A fitter changes speed by pushing a rod, and this part carries the push across to a sliding gear cluster. We make 120 gearboxes a year; keep special tooling small.

The rod is 16 mm, ground to 16.03 mm where the part sits. It runs parallel to the cluster's axis, 84 mm away. The cluster has a groove 10 mm wide with a 38 mm floor. Datum is the groove's middle with the cluster in its middle position. Travel is 36 mm each way and must end there; the housing's walls stand 105.5 mm to the left and 74.5 mm to the right.

Beyond 46.5 mm to the right, a gear's tips pass 18 mm from the rod's axis. On one side of the cluster, other gears come within 42 mm of its axis.

Shifting is done at rest, with up to 200 N. Afterwards the groove turns at up to 514 rpm, in oil.

The walls can do the stopping, so the hub is made to meet them. They are 180 mm apart; less 72 mm of travel, that gives a hub 108 mm long, from 69.5 mm left to 38.5 mm right of the datum. Its 28 mm diameter passes the gear's tips with 4 mm to spare.

The jaws are 9.8 mm thick for the 10 mm groove. Their half-round mouth of 39 mm embraces the 38 mm floor, which also keeps the fork from swinging round its rod. They are 60 mm wide overall, well inside the neighbouring gears.

An 8 mm blade joins hub and jaws, thinner than the jaws so that only these are milled. Beside the hub it bears 200 x 70 / (35.6 x 8² / 6) = 37 MPa.

Cut from solid, most of the block would become chips. The fork is therefore sand cast in GJL-300, which rubs well on oiled steel. It does need a small pattern of its own.

The model, in OpenSCAD:

```openscad
// Fork. About its rod, with the cluster's axis on x; the hub's ends stop it at both ends of its travel.

$fn = 96;
eps = 0.01;

COLUMN_BASE = [370, 350, 40];
COLUMN_LEFT = COLUMN_BASE[0] - COLUMN_BASE[2];
FORK_REACH = 84;
GEARBOX_X = [125, COLUMN_LEFT];
GEARBOX_SEAT = GEARBOX_X[0] + 25;
CLUSTER_X = 218.5;
CLUSTER_PITCH = 18;
FORK_GROOVE = [32, 42];
FORK_X = CLUSTER_X + (FORK_GROOVE[0] + FORK_GROOVE[1]) / 2;

function inset(span, by) = [span[0] + by, span[1] - by];

FORK_HUB_D = 28;
FORK_HUB = inset([GEARBOX_SEAT - FORK_X, COLUMN_LEFT - FORK_X], 2 * CLUSTER_PITCH);
FORK_T = 9.8;
FORK_MOUTH = 39;
FORK_JAWS = [FORK_REACH - 25, FORK_REACH];
FORK_HALF = 30;
FORK_WEB = 8;
FORK_BLADE = [
    [0, -FORK_HUB_D / 2],
    [FORK_JAWS[0], -FORK_HALF],
    [FORK_JAWS[0], FORK_HALF],
    [0, FORK_HUB_D / 2]
];

difference() {
    union() {
        translate([0, 0, FORK_HUB[0]])
            cylinder(d = FORK_HUB_D, h = FORK_HUB[1] - FORK_HUB[0]);
        translate([0, 0, -FORK_WEB / 2])
            linear_extrude(height = FORK_WEB)
                polygon(FORK_BLADE);
        translate([FORK_JAWS[0], -FORK_HALF, -FORK_T / 2])
            cube([FORK_JAWS[1] - FORK_JAWS[0], 2 * FORK_HALF, FORK_T]);
    }
    translate([FORK_REACH, 0, -FORK_T / 2 - eps])
        cylinder(d = FORK_MOUTH, h = FORK_T + 2 * eps);
    translate([0, 0, -100])
        cylinder(d = 16, h = 200);
}
```
